The face of a toy robot, with printed eyes and a see-through mouth, is pushed on the front edges of its two body sides by a child. Heights are from the eye line.
- Body sides: 2 mm thick, inner faces 39 mm apart.
- Each front edge is set back 2 mm from +7.8 to −8.15 mm. A tab then comes forward 2 mm, down to −20.95 mm. Below it is a notch 2 mm deep, down to −26.7 mm. Under that the edge is forward again.
- The face should lie flush with the tabs and hold by friction, with no glue.
- It carries colour print and no load beyond handling.
- 50,000 a year.

Flush with tabs that stand 2 mm forward means a plate 2 mm thick, so I cut it from paper-faced foam board, which also takes the print. One steel-rule die cuts outline and mouth.

A recess in each edge, 12.5 mm high, takes the 12.8 mm tab. The 0.3 mm of squeeze holds the face on. Under the recess an ear 5.9 mm high sits in the 5.75 mm notch and reaches 24.5 mm from the middle, past the side's outer face.

Above the recess the eyes spread over the side panels to 56.6 mm overall, with round ends. Below the notch the plate must pass between the sides, so the chin narrows to 29.4 mm. The mouth is a round-ended slot of 17.5 × 7 mm, centred 23 mm under the eyes.

The model, in FreeCAD:

```python
"""Face plate."""

import math

import FreeCAD as App
import Part
from FreeCAD import Vector

BOARD = 2
DIE_R = 0.5  # least corner of a die
BODY_X = 19.5  # inner face of a body side
EYE_X, EYE_R = 20, 8.3
JAW_X, JAW_TOP, JAW_FOOT = 24.5, -20.8, -26.7  # from the eyes
CHIN_X, CHIN_FOOT, CHIN_R = 14.7, -32.5, 5
MOUTH_W, MOUTH_H, MOUTH_Y = 17.5, 7, -23


def both_sides(half):
    """The corners of an outline that is symmetric about X = 0, from those of its right half."""
    return [*half, *[(-x, y, r) for x, y, r in reversed(half)]]


def outline(corners):
    """A face from its corners (x, y, radius)."""
    points = [Vector(x, y, 0) for x, y, _ in corners]
    bends = []  # start, middle and end of each corner
    for i, (x, y, radius) in enumerate(corners):
        point = points[i]
        if not radius:
            bends.append((point, point, point))
            continue
        back = (points[i - 1] - point).normalize()
        ahead = (points[(i + 1) % len(points)] - point).normalize()
        half_angle = back.getAngle(ahead) / 2
        reach = radius / math.tan(half_angle)
        inward = (back + ahead).normalize()
        middle = point + inward * (radius / math.sin(half_angle) - radius)
        bends.append((point + back * reach, middle, point + ahead * reach))

    edges = []
    for i, (start, middle, end) in enumerate(bends):
        edges.append(Part.LineSegment(bends[i - 1][2], start).toShape())
        if corners[i][2]:
            edges.append(Part.Arc(start, middle, end).toShape())
    return Part.Face(Part.Wire(edges))


FACE_OUTLINE = both_sides([
    (CHIN_X, CHIN_FOOT, CHIN_R), (CHIN_X, JAW_FOOT, DIE_R), (JAW_X, JAW_FOOT, DIE_R), (JAW_X, JAW_TOP, DIE_R), (BODY_X, JAW_TOP, 0),
    (BODY_X, -EYE_R, 0), (EYE_X + EYE_R, -EYE_R, EYE_R - 0.1), (EYE_X + EYE_R, EYE_R, EYE_R - 0.1),
])
MOUTH = both_sides([(MOUTH_W / 2, MOUTH_Y + way * MOUTH_H / 2, MOUTH_H / 2 - 0.1) for way in (-1, 1)])

plate = outline(FACE_OUTLINE).extrude(Vector(0, 0, BOARD))
mouth = outline(MOUTH).extrude(Vector(0, 0, BOARD))

result = plate.cut(mouth)
Part.show(result)
```
